- Job: hold the lower edge of a plastic hood to a steel deck, at eight places round it.
- Datum: the point where the fixing screw's axis meets the hood's outside.
- Hood: 3 mm thick, leaning inward 3.3° from upright. Its hole takes an M5 screw, square to the wall.
- Deck: a flat steel top, 14 mm below the datum. Its edge lies 7 to 13 mm inward of the datum, depending on the place.
- Another part stands on the deck 50 mm inward.
- Load: a person leaning on the hood, 300 N at one screw.
- The hood comes off for repairs, and there is no room for a hand behind it.
- Dry, dusty warehouse.
- 2,400 a year.

With no hand behind the hood, the tab itself has to hold the thread. It is an angle of 5 mm S235, laser-cut and folded, 24 mm wide and welded to the deck. Five millimetres gives the M5 screw one diameter of thread.

The upright leg leans with the hood, so the fold closes to 86.7° and the wall lies flat on it with 0.2 mm to spare. The fold's outer radius is 10 mm, so the flat of the foot starts 13 mm inward of the datum. That is inside the deck's edge at all eight places, and one shape serves them all. The foot ends 41 mm in, short of the next part.

The hole's edge is only 0.7 mm above the bend, so it is drilled and tapped after folding. A 300 N pull 14 mm above the deck gives 300 × 14 / (24 × 5² / 6) = 42 MPa.

The model, in CadQuery:

```python
"""Shell tab. Leans with the hood's wall; the origin is the screw's place on the hood's outside, z runs outward along the screw and y up the wall."""

import math
import cadquery as cq

DECK_TOP = 272
HOOD_WALL = 3
HOOD_DRAFT = 3.3
SKIRT_SCREW_Z = 286

lean = math.radians(HOOD_DRAFT)
floor = lambda z: (DECK_TOP - SKIRT_SCREW_Z - z * math.sin(lean)) / math.cos(lean)
face = -HOOD_WALL - 0.2
t = 5

# Section of the sheet in (y, z), bent with an inside radius of one thickness
outer = (floor(face), face)
inner = (floor(face - t) + t / math.cos(lean), face - t)
end = (floor(-42), -42)
inner_end = (end[0] + t * math.cos(lean), end[1] + t * math.sin(lean))

part = (
    cq.Workplane("YZ")
    .polyline([(12, face), outer, end, inner_end, inner, (12, face - t)])
    .close()
    .extrude(12, both=True)
    .edges(cq.selectors.NearestToPointSelector((0, *outer)))
    .fillet(2 * t)
    .edges(cq.selectors.NearestToPointSelector((0, *inner)))
    .fillet(t)
    .cut(cq.Workplane("XY").circle(5 / 2).extrude(-10))
)

result = part
```
